800 a year, two per gripper: the flat slide that carries one finger of a plate-gripping robot and is moved by a crank.

The origin is the crank's axis, y the finger's direction.
- Crank pin: 2.5 mm, on a 5.2 mm radius. It swings from (−4.3, −3.0) shut to (−4.3, 3.0) open, passing (−5.2, 0).
- Guide: a channel in anodised aluminium, 18.16 wide and 2.66 high from y = 6 to 43.5, closed above by a flat acetal plate.
- Finger: 5 mm thick, inner face at y = 43.5 when shut, with M2 threads at x = ±5, y = 46. The screws enter from above and may not stand proud. The finger grips 10.5 mm below the slide's middle.
- The opposite finger's slide lies in the same plane, turned by 180° about the origin, and crosses this one near the crank.

The pin pushes with up to 15 N. Spilled reagents and wiping; no grease.

Both slides share one plane, so each may use only half the width near the crank. On one side a tang runs past the axis to y = −7; on the other the slide stops at y = 8.5. Turned by 180°, the two tangs pass with 0.6 mm between them, and 1.5 mm is left at their ends when shut.

The body is 18 wide and 2.5 thick, with 0.08 mm of play per side. The pin pushes up to 5.2 mm off centre: 15 × 5.2 = 78 N mm, which some 30 mm of guided length turns into about 3 N at the channel's sides, so it does not jam.

The pin moves 0.9 mm sideways as it swings. Its slot is 2.56 wide and has 1.4 mm of free length. Two 2.2 mm holes are countersunk so that the screws lie flush. I mill it from 303 stainless, which stands the reagents. Only its top slides on acetal; its sides and underside run dry on the channel's anodised aluminium. The grip, 10.5 mm lower, also tilts the slide against the plate and the channel's floor, with up to 15 × 10.5 / 30 = 5 N on each. At a friction of 0.5, these and the two side forces of 3 N take up to 2 × (3 + 5) × 0.5 = 8 N of the pin's 15: the slide still moves, but about half the grip can be lost. The slide's edges must be deburred, or they scrape the anodising.

The model, in FreeCAD:

```python
"""Finger slide. Its tang passes the other slide's, and has the slot for the crank pin."""

import math
import FreeCAD as App
import Part
from FreeCAD import Vector

BAR_OUT = 43.5
SLIDE_W = 18
SLIDE_T = 2.5
SLIDE_SCREWS = 10
FINGER_T = 5
CRANK_R = 5.2
CRANK_PIN = 2.5
SWING = 35


def polar(r, angle):
    return r * math.cos(math.radians(angle)), r * math.sin(math.radians(angle))


def drill(shape, places, d, depth):
    return shape.cut([Part.makeCylinder(d / 2, depth, p - Vector(0, 0, depth)) for p in places])


def sink(shape, places, m, head):
    depth = (head - m) / 2
    return shape.cut([Part.makeCone(m / 2, head / 2, depth, p - Vector(0, 0, depth)) for p in places])


def rounded(corners, height):
    """A plate through corners (x, y) or (x, y, radius)."""
    points = [Vector(c[0], c[1], 0) for c in corners]
    plate = Part.Face(Part.makePolygon(points + points[:1])).extrude(Vector(0, 0, height))
    for x, y, r in [c for c in corners if len(c) > 2]:
        middle = Vector(x, y, height / 2)
        plate = plate.makeFillet(r, [e for e in plate.Edges if (e.CenterOfMass - middle).Length < 1e-4])
    return plate


def slot(x, y, length, d, height):
    """A slot along x, centred on (x, y); length is between the centres of its ends."""
    a, r = length / 2, d / 2
    p1, p2 = Vector(x - a, y - r, 0), Vector(x + a, y - r, 0)
    p3, p4 = Vector(x + a, y + r, 0), Vector(x - a, y + r, 0)
    wire = Part.Wire([
        Part.LineSegment(p1, p2).toShape(),
        Part.Arc(p2, Vector(x + a + r, y, 0), p3).toShape(),
        Part.LineSegment(p3, p4).toShape(),
        Part.Arc(p4, Vector(x - a - r, y, 0), p1).toShape(),
    ])
    return Part.Face(wire).extrude(Vector(0, 0, height))


SLIDE_PIN = polar(CRANK_R, 180 + SWING)  # the crank pin of the +y finger, shut
FINGER_SINK = (2.2, 3.8)
FINGER_SCREWS = [Vector(side * SLIDE_SCREWS / 2, BAR_OUT + FINGER_T / 2, SLIDE_T) for side in (-1, 1)]

w, end, tang = SLIDE_W / 2, BAR_OUT + FINGER_T, SLIDE_PIN[1] - 4
slide = rounded([(w, end), (-w, end), (-w, tang, 1), (-0.3, tang, 1), (-0.3, 1.5 - tang, 2.2), (w, 1.5 - tang, 1)], SLIDE_T)
slide = slide.cut(slot((SLIDE_PIN[0] - CRANK_R) / 2, SLIDE_PIN[1], 1.4, CRANK_PIN + 0.06, SLIDE_T))
slide = drill(slide, FINGER_SCREWS, FINGER_SINK[0], SLIDE_T)
slide = sink(slide, FINGER_SCREWS, 2, FINGER_SINK[1])

result = slide.removeSplitter()
Part.show(result)
```
